A conveyor's drive roller needs its outer running face, one a year, for an 80 mm wide, 2 mm thick belt that must keep itself central. The face is driven by a solid steel core of 47 s6, 74 mm long and centred under the belt, with a 3 mm tapered lead-in at each end; up to 16 N m passes between them. The belt slides on a bed 25.5 mm above the roller's axis. From 41 mm either side of centre stand the bearing cheeks: there a fixed collar of 46 mm diameter reaches inside the face and, on the side toward the conveyor, a wall of 54 mm diameter stands round it; the space between them is closed at 46 mm. The roller floats 0.55 mm endways. The room is dry.

Made as a tube separate from its core, the face can run on past the cheeks' inner sides: 90 mm long, 5 mm wider than the belt on each side, with 0.45 mm left in the groove at full float.

It is turned in C45 from hollow bar, seat and crown in one chucking so that they run true, then zinc plated with the seat masked. The outside is 52 mm, which lifts the belt 0.5 mm over the bed. Over the last 24 mm at each end the radius falls by 0.3 mm; this crown steers the belt to the middle.

The bore is 47 H7. At the least interference, 0.018 mm, the pressure is about 7 MPa: 7 × 10,000 mm² × 0.12 × 23.5 mm gives about 200 N m of grip, so no key is needed. A 3 mm rib of 45 mm bore stops the core at its centred position. The open ends clear the collars by 0.5 mm.

The model, in build123d:

```python
"""Drive roller shell. The crowned face, 5 wider than the belt at each side."""

from build123d import *

LEAD_IN = 0.4
ROLLER_D, CROWN, CROWN_L = 52, 0.3, 24  # each end tapers by CROWN a side
BELT_W = 80
DRIVE_W = BELT_W + 10
SHELL_BORE, SHELL_RIB_D, SHELL_RIB_W = 47, 45, 3  # the drive roller's shell overhangs its bearings; the core stops on its rib
CORE_W = 74
Z = Vector(0, 0, 1)
ON_BASE = (Align.CENTER, Align.CENTER, Align.MIN)
CUT = Mode.SUBTRACT


def facing(at, way, x=None):
    """A place at a point, with its z along way."""
    return Plane(origin=at, z_dir=way, x_dir=x).location


def boss(d, at, way, length, mode=Mode.ADD):
    with Locations(facing(at, way)):
        Cylinder(d / 2, length, align=ON_BASE, mode=mode)


def hole(d, at, way, depth):
    boss(d, at, way, depth, CUT)


def fitting_bore(d, at, way, depth, lead_in=LEAD_IN):
    """A bore that something fits into, with its lead-in."""
    hole(d, at, way, depth)
    with Locations(facing(at, way)):
        Cone(d / 2 + lead_in, d / 2, lead_in, align=ON_BASE, mode=CUT)


def outline(points, plane=Plane.XY):
    """A face through (u, v) or (u, v, corner radius)."""
    face = Face(Wire.make_polygon([p[:2] for p in points]))
    for u, v, radius in (p for p in points if len(p) > 2):
        face = face.fillet_2d(radius, [face.vertices().sort_by_distance((u, v, 0))[0]])
    return plane * face


def turned(points, mode=Mode.ADD):
    """A half section of (radius, z), turned about z."""
    revolve(outline(points, Plane.XZ), Axis.Z, mode=mode)


def crown(d, width, taper):
    """One end of a roller's face, from where it begins to taper: (radius, z)."""
    return [(d / 2, width / 2 - taper), (d / 2 - CROWN, width / 2 - 0.5), (d / 2 - CROWN - 0.5, width / 2)]


SHELL_CROWN = crown(ROLLER_D, DRIVE_W, CROWN_L)

with BuildPart() as shell:
    turned([(0, -DRIVE_W / 2), *[(r, -z) for r, z in SHELL_CROWN[::-1]], *SHELL_CROWN, (0, DRIVE_W / 2)])
    hole(SHELL_RIB_D, (0, 0, 0), -Z, DRIVE_W)
    fitting_bore(SHELL_BORE, (0, 0, DRIVE_W / 2), -Z, (DRIVE_W + CORE_W) / 2)
    fitting_bore(SHELL_BORE, (0, 0, -DRIVE_W / 2), Z, (DRIVE_W - CORE_W) / 2 - SHELL_RIB_W)

result = shell.part
```
